- Holds a round battery cell down in its cradle when the shell of a desk vacuum is closed over it.
- Datum: the top line of the cell, z = 0; the cell lies along Y and its middle is y = 0.
- Cell: 13.5 mm across, 38 long, 13 g, in a thin plastic sleeve that must not be cut.
- Shell: at y = 13 and y = −13, a group of 1 mm ribs, 5.2 mm across the cell and 4.5 along it, ends at z = 0.7.
- The shell comes straight down and goes up again for service; the pad must stay in place.
- Dry, indoors, with mild warmth while charging.
- One at each rib group: 100,000 a year.

Hard ribs over a thin sleeve need something soft between them that also takes up the scatter of the cell's diameter. Self-adhesive EVA foam does both. It sticks to the cell, so it stays put when the shell is lifted.

At 1 mm thick it fills the 0.7 mm gap with 0.3 mm of squeeze along the cell's top line, or 30%. Toward the sides the cell falls away, by 0.5 mm at the ends of the ribs, so the grip lies mostly on the crown. That is enough to steady 13 g.

The pad is 6 x 7 mm. It overlaps the ribs by 0.4 mm across and 1.25 mm along the cell, so a pad stuck on slightly off still keeps every rib from the sleeve. Corners of 1 mm radius do not lift easily. It is cut flat on a steel-rule die and bends to the cell by hand.

The part in CadQuery (millimetres):

```python
"""Cell pad, flat as cut. The origin is the middle of its sticky face, which goes on the cell's top line at y = 13 or y = -13."""

import cadquery as cq

TAPE_T = 1
TAPE_CORNER = 1
CELL_PAD_W = 6
CELL_PAD_L = 7

pad = (
    cq.Workplane("XY")
    .rect(CELL_PAD_W, CELL_PAD_L)
    .extrude(TAPE_T)
    .edges("|Z")
    .fillet(TAPE_CORNER)
)

result = pad
```
